A drum vacuum cleaner rides on our grinding machine and must not roll off while the machine is pushed along the track. Design the deck under it.

Datum: the drum's axis; x along the rail, y toward the far rail.
- Four castors, 50 mm in diameter and 20 mm wide, roll along x. They stand at (157, 84), (-84, 157), (-157, -84) and (84, -157).
- Support comes from 60 mm square tubes with level tops: a main beam along y, centred at x = 390, and two side arms along x at y = -120 and 180, reaching from the beam to x = -110.
- A post's rear face is at y = -210; another deck starts at y = 380.

The cleaner weighs 12 kg empty. Outdoor use. Five a year.

Castors need pockets, and a strap against knocks. A laser cuts four windows, each 28 x 26 mm, into a 5 mm S235 plate. A 50 mm wheel drops into a 28 mm opening by 25 - √(25² - 14²) = 4.3 mm and rests on both edges, so it takes a level push of 14 / 20.7 = 0.68 of its load to roll it out. Steady pushing of the machine stays well below that, but a dead stop may not: the speed that lifts the cleaner 4.3 mm is √(2 x 9.81 x 0.0043) = 0.29 m/s, less than walking pace. So a bought 25 mm ratchet strap ties the cleaner to the deck, and is tightened before the machine is pushed. The window's 26 mm width leaves 3 mm on each side of the wheel.

The strap runs through two slots, each 6 x 30 mm, at (181, 32) and (-171, 69). It passes under the deck between the side arms, and over the lid through the carrying handle. There it clears the hose inlet and the push bow. The slots' edges are filed round, so that they don't cut the webbing. Drawn to 500 N in each leg, the strap adds 1000 N to the cleaner's own 118 N, and the speed that lifts the wheels out rises to √(2 x 1118 x 0.0043 / 12) = 0.90 m/s. A dead stop from a brisk walk, 1.4 m/s, can still jolt them out, but it doesn't send the cleaner off the deck. It brings 12 x 1.4² / 2 = 12 J. The strap rises close beside the dolly's bowl, 70 mm above the deck, so to carry the drum's axis to the deck's end, 190 mm away, would draw the strap out by √(70² + 180²) - 70 = 123 mm. At 500 N that takes 62 J.

Two of the windows partly overlie the side arms. The wheel stays 0.7 mm clear of the tube because the plate is thicker than the drop; a 4 mm plate would let it touch.

The deck is 610 x 430 mm. It runs from the main beam's far edge to 190 mm beyond the drum's axis, and is welded to the beam and both arms. At the front it stops 20 mm short of the post. Outer corners have a 10 mm radius.

CAD program (build123d, mm):

```python
"""Cleaner platform. The drum's axis stands at x = -390, y = 320; x = 0 is the main beam's middle, and z = 0 the plate's underside."""

import math
from build123d import *

TUBE = 60
PLATFORM_T = 5
CLEANER_LEFT, CLEANER_SPAN = -580, (130, 560)
CLEANER_X, CLEANER_Y = -390, 320
CASTOR_W = 20
CASTOR_R = 178
CASTOR_ANGLES = (28, 118, 208, 298)
CHOCK_L = 28
STRAP_SLOTS, STRAP_SLOT_W, STRAP_SLOT_L = ((181, 32), (-171, 69)), 6, 30  # for a 25 mm lashing strap; places from the drum's axis
X, Y, Z = Vector(1, 0, 0), Vector(0, 1, 0), Vector(0, 0, 1)
PITCH = {3: 0.5, 4: 0.7, 5: 0.8, 6: 1, 8: 1.25, 10: 1.5, 12: 1.75, 16: 2}
CLEARANCE = {3: 3.4, 4: 4.5, 5: 5.5, 6: 6.6, 8: 9, 10: 11}
COUNTERBORE = {4: 8, 5: 9, 6: 11, 8: 14, 10: 17}


def facing(at, way, x_dir=None):
    """A place with its z along way."""
    return Plane(origin=at, z_dir=way, x_dir=x_dir or (X if abs(Vector(way).X) < 0.5 else Y)).location


def polar(r, angles, z=0):
    return [(r * math.cos(math.radians(a)), r * math.sin(math.radians(a)), z) for a in angles]


def tap_drill(d):
    return round(d - PITCH[d] + 0.001, 1)


def drilled_depth(hole):
    return hole.depth + (3 * PITCH[hole.d] if hole.kind == "tap" and hole.blind else 0)


def bore(holes):
    """Cuts the holes from the part that is being built."""
    cutters = []
    for h in holes:
        r = (CLEARANCE[h.d] if h.kind in ("sunk", "csk") else h.d) / 2
        mouth = {"sunk": [(COUNTERBORE.get(h.d, 0) / 2, 0), (COUNTERBORE.get(h.d, 0) / 2, h.sink), (r, h.sink)],
                 "csk": [(1.12 * h.d, 0), (r, 1.12 * h.d - r)]}.get(h.kind, [(r, 0)])
        wall, end = [*mouth, (r, h.depth)], drilled_depth(h)
        if h.kind == "tap" and h.blind:
            r = tap_drill(h.d) / 2
            wall += [(r, h.depth), (r, end)]
        outline = Wire.make_polygon([(a, 0, b) for a, b in [(0, 0), *wall, (0, end + 0.6 * r * h.blind)]])
        cutters.append(facing(h.at, h.along) * Solid.revolve(Face(outline), 360, Axis.Z))
    add(cutters, mode=Mode.SUBTRACT)


def outline(corners, holes=()):
    """A sketch through corners (x, y) or (x, y, radius), less round holes (x, y, d)."""
    with BuildSketch() as sketch:
        Polygon(*[c[:2] for c in corners], align=None)
        for x, y, r in (c for c in corners if len(c) == 3):
            fillet(sketch.vertices().sort_by_distance((x, y, 0))[0], r)
        for x, y, d in holes:
            with Locations((x, y)):
                Circle(d / 2, mode=Mode.SUBTRACT)
    return sketch.sketch


def oblong(x0, x1, y0, y1, r=0, holes=()):
    return outline([(x, y, r) if r else (x, y) for x, y in ((x0, y0), (x1, y0), (x1, y1), (x0, y1))], holes)


def cleaner_platform_outline():
    with BuildSketch() as sketch:
        add(oblong(CLEANER_LEFT, TUBE / 2, *CLEANER_SPAN, 10))
        with Locations(*[(CLEANER_X + x, CLEANER_Y + y) for x, y, _ in polar(CASTOR_R, CASTOR_ANGLES)]):
            RectangleRounded(CHOCK_L, CASTOR_W + 6, 2, mode=Mode.SUBTRACT)
        with Locations(*[(CLEANER_X + x, CLEANER_Y + y) for x, y in STRAP_SLOTS]):
            RectangleRounded(STRAP_SLOT_W, STRAP_SLOT_L, 2, mode=Mode.SUBTRACT)
    return sketch.sketch


sketch = cleaner_platform_outline()
t = PLATFORM_T
holes = ()

with BuildPart() as part:
    extrude(sketch, t, dir=Z)
    if holes:
        bore(holes)

result = part.part
```
